Plates are moved and read in a dark chamber inside a microplate reader; this is its body, open at the top. Positions are in mm from the instrument's centre, with z from the floor's upper face.
- A deck, 376 x 432, closes it at z 84 and carries the upper optics. It has M4 screws at x ±180, y 0 and ±150, and 3 mm pins at (-180, -75) and (180, 75).
- The lower optics stand on the floor at (-35, -32) and (-11, -56), in line with the upper ones.
- The axes and fibres need x -152 to 162, y -206 to 217.
- A 42 mm square motor hangs under the floor at (-40, 25) and needs 3 mm of belt adjustment.
- Carrier and plate leave at the front: 108 wide about x 28, z 32 to 56.4.
- M4 foot screws at (±132.5, ±197) support the 16 kg reader.
- The M4 screws of deck and feet turn in press-in nuts, which need 5.4 mm holes.
- The floor also carries the cross rails with their stops and home sensor, the belt's idler, a heated plate, a cable clip and the shipping lock, at the places listed in the program.
- Cooling air passes outside, through 16 x 30 gaps in the side edges at y 187.
- 1,200 a year, at up to 45 °C.

Upper and lower optics must stay in line, so floor, walls and deck flanges come from one blank: 3 mm aluminium, laser cut, folded and black anodised against stray light. A laser holds only about 0.1 mm, and folding distorts cut-outs close to a bend. So the pin holes and the pin slot, the front foot holes (3.7 mm from a bend), the shipping lock's hole (4.15 mm) and the air gaps (1 mm) are milled to size after folding, in one clamping, before the anodising.

Inside it measures 328 x 426 mm, which leaves the axes 1.4 mm at the front and 2 mm at the rear and right. The side walls turn out into flanges for the deck.

The corners aren't welded, since heat would pull the flanges out of flat. The end walls stand 4 mm off the side walls' edges and reach 4 mm past their outer faces, so a squeezed sponge strip can close each corner.

Screws alone would let the deck shift. One flange therefore has a 3.04 mm pin hole, and the other a slot 4 mm long that points at it and takes up scatter over the 390 mm between them.

The front window, 118 x 39 mm, leaves 5 mm beside the carrier, 4 mm below it and 10.6 mm above the plate. Slots at the motor give the belt its 3 mm.

The part in CadQuery (millimetres):

```python
"""Chassis. Here z counts from the table, 44 below the floor's upper face."""

from math import atan2, degrees
import cadquery as cq

CLEAR = {3: 3.4, 4: 4.5, 6: 6.6}
DOWEL_FREE = 3.04
DOWEL_SLOT = 4
FEET = [(x, y) for x in (-132.5, 132.5) for y in (-197, 197)]
DOOR_X = 28
WINDOW_W, WINDOW_Z = 116, (72, 111)
FLOOR, TRAY_T, TRAY_R, TRAY_X, TRAY_Y, FLANGE_X = 44, 3, 4, 167, (-210.4, 222), 188
DECK, DECK_T = 134, 6
DECK_SCREWS = [(x, y) for x in (-180, 180) for y in (-150, 0, 150)]
DECK_DOWELS = [(-180, -75), (180, 75)]  # one in a hole of the left flange, one in a slot of the right
DUCT_Y = 187
DUCT = (16, 30)
LEAD_CLIP_SCREW = 8
FLOOR_CLIP_X = 45
FLOOR_SCREWS = [(-113, -177), (69, -168), (69, -92), (69, -6.5), (69, 69), (-113, 81)]
GUIDES = {12: (8, 13, 27, 45.4, 20, 20, 25), 9: (6.5, 10, 20, 28.9, 10, 15, 20)}  # MGN12H, MGN9C: rail, height, width, length, hole pitches
PARK_Y = -120
CROSS = (-99, 1)
RAIL_X = 88
X_RAILS_Y = (-130, 120)
X_RAIL_AT = DOOR_X + RAIL_X + sum(CROSS) / 2
X_RAIL_SCREWS = (-62.5, -12.5, 62.5)
X_MOTOR, X_IDLER, X_BELT_Y = -40, 153, 25
Y_SPAN = 196
FLAG_OFFSET = 10.5
X_FLAG_Y = -60
SENSOR_HOLES = [(0, -9.5), (0, 9.5)]
NEMA = [(x, y) for x in (-15.5, 15.5) for y in (-15.5, 15.5)]
LOCK_HOLE = (-42, -68)
LOCK_FEED = -9
HEAD_AT = (-35, -32)
ABSORBANCE = (24, -24)
LOWER_SCREWS, LOWER_DOWELS = [(-54, -24), (20, 3)], [(-44, -24), (28, 6)]


def on(points, origin):
    """A pattern on a level face."""
    return [(origin[0] + x, origin[1] + y) for x, y in points]


def pad(x, y, z):
    """A block between bounds."""
    size = (x[1] - x[0], y[1] - y[0], z[1] - z[0])
    return cq.Workplane("XY", origin=(x[0], y[0], z[0])).box(*size, centered=False)


def span(width, middle=0):
    return middle - width / 2, middle + width / 2


def drill(body, z, points, d):
    """Holes through the sheet, whose upper face is at z."""
    return body.cut(cq.Workplane("XY", origin=(0, 0, z)).pushPoints(points).circle(d / 2).extrude(-TRAY_T))


def dowel_seats(body, z, points):
    """Seats for two dowels in a level face: the second is a slot that points at the first, and takes up the scatter of their distance."""
    (x0, y0), (x1, y1) = points
    slot = (
        cq.Workplane("XY", origin=(x1, y1, z))
        .slot2D(DOWEL_SLOT, DOWEL_FREE, degrees(atan2(y1 - y0, x1 - x0)))
        .extrude(-TRAY_T)
    )
    return drill(body, z, points[:1], DOWEL_FREE).cut(slot)


LOCK_POST = (DOOR_X + LOCK_HOLE[0], PARK_Y + LOCK_FEED + LOCK_HOLE[1])
BEND_ZONE = TRAY_R + TRAY_T
X_SENSOR = (DOOR_X + RAIL_X, X_FLAG_Y + FLAG_OFFSET)
X_STOPS = [(DOOR_X + RAIL_X + end + side * (GUIDES[12][3] / 2 + 2.1), X_RAILS_Y[1] + 10) for end, side in zip(CROSS, (-1, 1))]
X_RAIL_FIXING = [(X_RAIL_AT + x, y) for y in X_RAILS_Y for x in X_RAIL_SCREWS]


def make_deck_blank():
    blank = pad(span(2 * FLANGE_X), TRAY_Y, (0, DECK)).edges("|Z").chamfer(16)
    for x in (-FLANGE_X, FLANGE_X):  # air and cable ducts, outside the chamber
        duct = pad(span(2 * DUCT[0], x), span(DUCT[1], DUCT_Y), (0, DECK))
        blank = blank.cut(duct.edges("|Z").fillet(4))
    return blank


def make_chassis():
    """The dark chamber: all four walls rise to the deck, and the end walls lap the side walls over the corner seals."""
    low, top = FLOOR - TRAY_T, DECK - DECK_T
    zone, (front, rear) = BEND_ZONE, TRAY_Y

    # floor, side walls and flanges
    tray = (
        cq.Workplane("XZ", origin=(0, front + zone, 0))
        .moveTo(0, low)
        .lineTo(TRAY_X - zone, low)
        .tangentArcPoint((TRAY_X, low + zone), relative=False)
        .lineTo(TRAY_X, top - zone)
        .tangentArcPoint((TRAY_X + TRAY_R, top - TRAY_T), relative=False)
        .lineTo(FLANGE_X, top - TRAY_T)
        .lineTo(FLANGE_X, top)
        .lineTo(TRAY_X + TRAY_R, top)
        .tangentArcPoint((TRAY_X - TRAY_T, top - zone), relative=False)
        .lineTo(TRAY_X - TRAY_T, FLOOR + TRAY_R)
        .tangentArcPoint((TRAY_X - zone, FLOOR), relative=False)
        .lineTo(0, FLOOR)
        .close()
        .extrude(front - rear + 2 * zone)
        .mirror("YZ", union=True)
        .intersect(make_deck_blank())
    )

    # end walls
    width = span(2 * (TRAY_X - zone))
    outer = pad(width, (front, rear), (low, top)).edges("|X and <Z").fillet(zone)
    inner = pad(width, (front + TRAY_T, rear - TRAY_T), (FLOOR, top)).edges("|X and <Z").fillet(TRAY_R)
    tray = tray.union(outer.cut(inner))
    for y in (front, rear - TRAY_T):
        tray = tray.union(pad(span(2 * (TRAY_X + TRAY_R)), (y, y + TRAY_T), (FLOOR + zone, top)))
    tray = tray.cut(pad(span(WINDOW_W + 2, DOOR_X), (front, front + TRAY_T), WINDOW_Z))

    # slots, by which the motor tightens its belt
    motor = (X_MOTOR, X_BELT_Y)
    floor = cq.Workplane("XY", origin=(0, 0, FLOOR))
    tray = tray.cut(floor.pushPoints([motor]).slot2D(26, 23).extrude(-TRAY_T))
    tray = tray.cut(floor.pushPoints(on(NEMA, motor)).slot2D(6, CLEAR[3]).extrude(-TRAY_T))
    tray = drill(tray, FLOOR, on([ABSORBANCE], HEAD_AT), 10)

    singles = [(X_IDLER, X_BELT_Y), (FLOOR_CLIP_X, Y_SPAN + LEAD_CLIP_SCREW)]
    tray = drill(tray, FLOOR, X_RAIL_FIXING + FLOOR_SCREWS + singles + on(SENSOR_HOLES, X_SENSOR) + on(LOWER_SCREWS, HEAD_AT), 3)
    tray = drill(tray, FLOOR, on(LOWER_DOWELS, HEAD_AT), DOWEL_FREE)
    tray = dowel_seats(tray, top, DECK_DOWELS)
    tray = drill(tray, FLOOR, [LOCK_POST], CLEAR[4])
    tray = drill(tray, FLOOR, X_STOPS, 4.2)
    tray = drill(tray, FLOOR, FEET, 5.4)
    return drill(tray, top, DECK_SCREWS, 5.4)


result = make_chassis()
```
